Design the axle of a support roller that hangs under a 20 mm steel plate. Datum: the plate's underside, and the axis of a recess in it, 30 mm across and 5 deep, with an M12 thread through the plate.

- The roller's nominal axis lies 1.5 mm beside the recess axis, square to the line toward the track. It must be adjustable by at least 1.2 mm toward and away from the track, from the side, with the roller in place.
- Bearings: two 6204 (20 × 47 × 14), upper face 36 mm below the plate, held from below by a 6 mm washer and an M12 × 90 bolt.
- The roller begins 6 mm below the plate. It has a pocket 107 mm across, down to 31 mm, then a 42 mm bore.
- Load: 3.6 kN sideways, 49 mm below the plate; a brake stop raises the moment to 235 N m. No rocking is allowed.

Workshop air. 400 a year.

Turning the pin about the recess axis is the simplest adjustment, so spigot, collar and bolt hole share that axis, and the bearing seat stands 1.5 mm off it. The roller then moves 1.5 mm each way. Flats 65 mm across lie in the 6 mm gap above the roller, where a thin spanner reaches.

The load gives 3.6 kN × 49 mm = 176 N m. A 70 mm collar, held by 40 kN in the bolt, stays shut to about 390 N m, well over the 235 of a brake stop. The 29.96 mm spigot takes the shear.

The seat ends 0.2 mm short of the bearings, so the washer clamps their inner rings. The offset bolt hole leaves only 2.4 mm of wall at one side of the seat; hence 42CrMo4. Spigot, collar and bore are turned in one chucking, the seat in eccentric jaws.

The model, in build123d:

```python
"""Roller pin. The origin lies on the roller's axis, level with the plate's underside; the recess axis stands at y = 1.5, and the roller meets the track on its -x side.
Spigot, collar and bolt share the recess axis: turning the pin moves the roller toward or away from the track.
The spigot takes the shear. With 40 kN in the bolt the collar stays shut to 390 N m; the rated load gives 175, a brake stop 235."""

from build123d import *

B6204 = (20, 47, 14, 28.6)
ROLLER_GAP = 6
PIN_COLLAR = 70
PIN_COLLAR_H = 26
PIN_FLATS = 65
PIN_DROP = 36
ECCENTRIC = 1.5
PIN_BORE = 12.2
PIN_SPIGOT, PIN_RECESS, PIN_FLATS_H = 30, 5, ROLLER_GAP + 2
AXLE_D = 27
PZ = (0, 0, 1)
DOWN = (Align.CENTER, Align.CENTER, Align.MAX)
CUT = Mode.SUBTRACT


def spot(x, y, z, out=PZ):
    """A place on a face, looking out of it: a screw stands there, a hole goes in there."""
    return Location(Plane((x, y, z), z_dir=out))


def profile(*corners):
    """The half section of a turned piece through (diameter, z), or (diameter, z, chamfer); a negative chamfer is a radius."""
    with BuildSketch() as sketch:
        with BuildLine():
            Polyline(*[(c[0] / 2, c[1]) for c in corners], close=True)
        make_face()
        for d, z, edge in (c for c in corners if len(c) > 2):
            (chamfer if edge > 0 else fillet)(sketch.vertices().sort_by_distance((d / 2, z, 0))[0], abs(edge))
    return Plane.XZ * sketch.face()


def block(x, y, z, mode=Mode.ADD):
    with Locations((min(x), min(y), min(z))):
        Box(abs(x[1] - x[0]), abs(y[1] - y[0]), abs(z[1] - z[0]), align=Align.MIN, mode=mode)


def both(size):
    return -size / 2, size / 2


def holes(d, depth, places):
    with Locations(*places):
        Cylinder(d / 2, depth, align=DOWN, mode=CUT)


ROLLER_END = -PIN_DROP - 2 * B6204[2]

end, seat, spigot, nose = ROLLER_END + 0.2, B6204[0], PIN_SPIGOT - 0.04, PIN_RECESS - 0.5
with BuildPart() as part:
    revolve(profile((0, end), (seat, end, 0.5), (seat, -PIN_DROP), (AXLE_D, -PIN_DROP), (AXLE_D, -PIN_COLLAR_H), (0, -PIN_COLLAR_H)))
    revolve(Pos(0, ECCENTRIC, 0) * profile((0, -PIN_COLLAR_H), (PIN_COLLAR, -PIN_COLLAR_H), (PIN_COLLAR, 0, 0.5), (spigot, 0), (spigot, nose, 0.5), (0, nose)), Axis((0, ECCENTRIC, 0), PZ))
    holes(PIN_BORE, nose - end, [spot(0, ECCENTRIC, nose)])
    for side in (-1, 1):
        block(both(PIN_COLLAR), (ECCENTRIC + side * PIN_FLATS / 2, side * PIN_COLLAR), (-PIN_FLATS_H, 0), CUT)

result = part.part
```
